A drone's propeller has two folding blades. Each turns on a steel sleeve, 9.97 mm in diameter, that stands in the hub below. The sleeves are 36 mm to either side of the rotor's axis. Your part joins their upper ends, so that they aren't bent outwards.

A blade weighs 120 g with its centre 183 mm from the axis. At 4,500 rpm it pulls with 4.9 kN, of which your part takes about 2.3 kN at each sleeve. It lies on 22 mm plastic washers over the blades' roots, and a 20 mm disc spring presses down on it round each sleeve with 220 N. It must be free to slide on the sleeves. There is 4 mm of sleeve for it. Outdoors, wet; 2,400 a year.

It is a tension strap, flat and loaded in its own plane, so I laser it from 4 mm plate. Weight on the rotor counts, and 7075-T6 carries the load with a large margin.

The ends are round, 22 mm across, to cover the washers and give the springs a full seat. The 10.03 mm holes are reamed, because the laser's edge is too rough for a sliding fit on the sleeves. Beside a hole 12 mm of width is left: 2,300 N over 48 mm² is 48 MPa. The waist is 14 mm wide, and the shallow groove along its top, 8 mm wide and 1 deep, leaves the same 48 mm² there. So no place is much weaker than another. The laser only cuts through, so the groove is milled. Fillets of 12 mm lead from the waist into the ends, where the pull spreads round the holes. The plate is tumbled and anodised.

CAD program (CadQuery, mm):

```python
"""Hub plate."""

import cadquery as cq

PIN_PLAY = 0.03
BLADE_PIVOT = 36
SPINE_W = 13
HUB_PLATE_T = 4
HUB_PLATE_R = 11
HUB_GROOVE, HUB_GROOVE_DEPTH = (48, 8), 1
PIVOT_D = 10
BLADE_SCREWS = [(BLADE_PIVOT, 0), (-BLADE_PIVOT, 0)]


def hub_plate_blank():
    return (
        cq.Workplane("XY")
        .rect(2 * BLADE_PIVOT, SPINE_W + 1)
        .extrude(HUB_PLATE_T)
        .pushPoints(BLADE_SCREWS)
        .circle(HUB_PLATE_R)
        .extrude(HUB_PLATE_T)
        .edges("|Z")
        .filter(lambda e: abs(e.Center().x) < BLADE_PIVOT)
        .fillet(12)
    )


result = (
    hub_plate_blank()
    .faces(">Z")
    .workplane(origin=(0, 0, HUB_PLATE_T))
    .pushPoints(BLADE_SCREWS)
    .hole(PIVOT_D + PIN_PLAY)
    .faces(">Z")
    .workplane(origin=(0, 0, HUB_PLATE_T))
    .slot2D(*HUB_GROOVE)
    .cutBlind(-HUB_GROOVE_DEPTH)
)
```
